The main blade of a pocketknife should stand at least 55 mm clear of the handle, whose front end is 8.4 mm ahead of the pivot, and take 100 N on the edge 26.6 mm out from there. The pivot, a 3.94 mm post, is the datum, with x along the blade and y toward its spine: a flat spring bears 4.15 mm off the axis, may be lifted 0.85 mm, and has a nose 6 mm ahead of the axis to stop the blade when open, 13.5° below the handle's line. It folds through 161.5° into a 1.66 mm gap in which it must swing freely, where the edge may not touch the spring and the next obstacle is 75.8 mm from the pivot; a thumbnail must reach it there, it cuts fish and rope in the wet, and 100,000 are made a year.

For wet work and an edge that is easily resharpened I take stainless 420 at 50 HRC, blanked at 1.6 mm, hardened, then ground.

The point is 72.5 mm from the pivot, which gives 62 mm clear of the handle and still folds ahead of the obstacle. The blade is 11.8 mm deep. A wedge is ground on both sides, about 0.45 mm thick just behind the edge and just under 1.5 mm at the spine, and the edge itself has 20° a side. The wedge runs out on a slope by the tang, and a choil there gives the wheel room at the edge's end.

The tang's 5 mm heel lifts the spring. Its step meets the spring's nose about 4.9 mm above the axis, so a heavy cut gives 3,500 / 4.9 ≈ 714 N on about 1.5 mm², or 476 MPa. When folded, a kick rests on the spring and keeps the edge about 0.9 mm off it. The nail nick is 46 mm out, near the spine.

The part in FreeCAD (millimetres):

```python
"""Blade."""

from math import acos, cos, degrees, radians, sin, tan

import FreeCAD as App
import Part
from FreeCAD import Vector

POST_HOLE = 4
TOOL_T = 1.6
SEAT = 4.15
HEEL = 5
STOP = 6
OPEN = -13.5
BLADE_FOLDED = 185
NICK_SLOPE, NICK_WIDTH = 11, 2.5
BLADE_NICK = (46, 5.8, 0.2, 42, 1)
BLADE_SPINE, BLADE_EDGE, BLADE_TIP, BLADE_DROP, BLADE_BELLY, EDGE_ANGLE = 7, -4.8, (72.5, -1.2), 51, 58, 20
WEDGE_LAND, WEDGE_ANGLE, PLUNGE, PLUNGE_SLOPE = 0.2, 2.6, 17.5, 15


def turned(angle, *corners):
    """Corners (x, y, radius) turned about the origin."""
    c, s = cos(radians(angle)), sin(radians(angle))
    return [(x * c - y * s, x * s + y * c, *r) for x, y, *r in corners]


def tangent_arc(start, end):
    """Arc in the XY plane that leaves start along x and runs to end."""
    chord = end - start
    radius = chord.Length**2 / (2 * chord.y)
    centre = start + Vector(0, radius, 0)
    middle = centre + ((start + end) * 0.5 - centre).normalize() * abs(radius)
    return Part.Arc(start, middle, end).toShape()


def nick(along, wall, floor, radius, side):
    """The crescent that a thumbnail hooks into."""
    run = Vector(0, -cos(radians(NICK_SLOPE)), side * sin(radians(NICK_SLOPE)))
    centre = Vector(along, wall, side * floor) + Vector(0, abs(run.z), -side * run.y) * radius
    return Part.makeCylinder(radius, NICK_WIDTH, centre, run)


def blade_edge():
    belly = Vector(BLADE_BELLY, BLADE_EDGE, 0)
    return Part.Wire([
        Part.makeLine(Vector(PLUNGE, BLADE_EDGE, 0), belly),
        tangent_arc(belly, Vector(*BLADE_TIP, 0)),
    ])


def blade_plate():
    """Flat blade about z = 0, spine toward +y: the heel, the step that butts on the spring's nose, then the body round to the kick."""
    snap = degrees(acos(SEAT / HEEL))
    heel_open, = turned(90 + snap - OPEN, (HEEL, 0))
    heel_shut, = turned(90 - snap - BLADE_FOLDED, (HEEL, 0))
    step = turned(
        -OPEN,
        (STOP, SEAT - 0.6, 0.5),
        (STOP, (BLADE_SPINE + STOP * sin(radians(OPEN))) / cos(radians(OPEN)), 0.3),
    )
    choil_and_kick = [(16.5, -2.3, 0.9), (14.4, -5.4, 0.5), (6, -3.8, 10)]

    heel_open, heel_shut = Vector(*heel_open, 0), Vector(*heel_shut, 0)
    drop = Vector(BLADE_DROP, BLADE_SPINE, 0)
    tip = Vector(*BLADE_TIP, 0)
    belly = Vector(BLADE_BELLY, BLADE_EDGE, 0)

    back = Part.makePolygon([heel_open] + [Vector(x, y, 0) for x, y, _ in step] + [drop])
    underside = Part.makePolygon(
        [belly, Vector(18.3, BLADE_EDGE, 0)] + [Vector(x, y, 0) for x, y, _ in choil_and_kick] + [heel_shut]
    )
    outline = Part.Wire([
        Part.Arc(heel_shut, Vector(-HEEL, 0, 0), heel_open).toShape(),
        *back.Edges,
        tangent_arc(drop, tip),
        # the belly runs tangent from the straight edge up to the tip
        tangent_arc(belly, tip),
        *underside.Edges,
    ])
    piece = Part.Face(outline).translated(Vector(0, 0, -TOOL_T / 2)).extrude(Vector(0, 0, TOOL_T))

    for x, y, radius in step + choil_and_kick:
        corner = Vector(x, y, 0)
        edge = min(piece.Edges, key=lambda e: e.CenterOfMass.distanceToPoint(corner))
        piece = piece.makeFillet(radius, [edge])
    return piece.cut(Part.makeCylinder(POST_HOLE / 2, TOOL_T, Vector(0, 0, -TOOL_T / 2)))


blade = blade_plate().cut(nick(*BLADE_NICK))
for side in (1, -1):
    corners = [(0, 0), (BLADE_TIP[0], 0), (BLADE_TIP[0], side), (-1 / tan(radians(PLUNGE_SLOPE)), side), (0, 0)]
    profile = Part.makePolygon([Vector(x, y, -15) for x, y in corners])
    wedge = Part.Face(profile).extrude(Vector(0, 0, 30))
    wedge.Placement = App.Placement(
        Vector(PLUNGE, BLADE_EDGE, side * WEDGE_LAND),
        App.Rotation(Vector(1, 0, 0), 90 + side * WEDGE_ANGLE),
    )

    corners = [(0, 0), (2, side * 2 * tan(radians(EDGE_ANGLE))), (2, side), (-1, side), (-1, 0), (0, 0)]
    profile = Part.makePolygon([Vector(PLUNGE, BLADE_EDGE + y, z) for y, z in corners])
    bevel = blade_edge().makePipeShell([profile], True, False)

    blade = blade.cut(wedge).cut(bevel)

result = blade.removeSplitter()
Part.show(result)
```
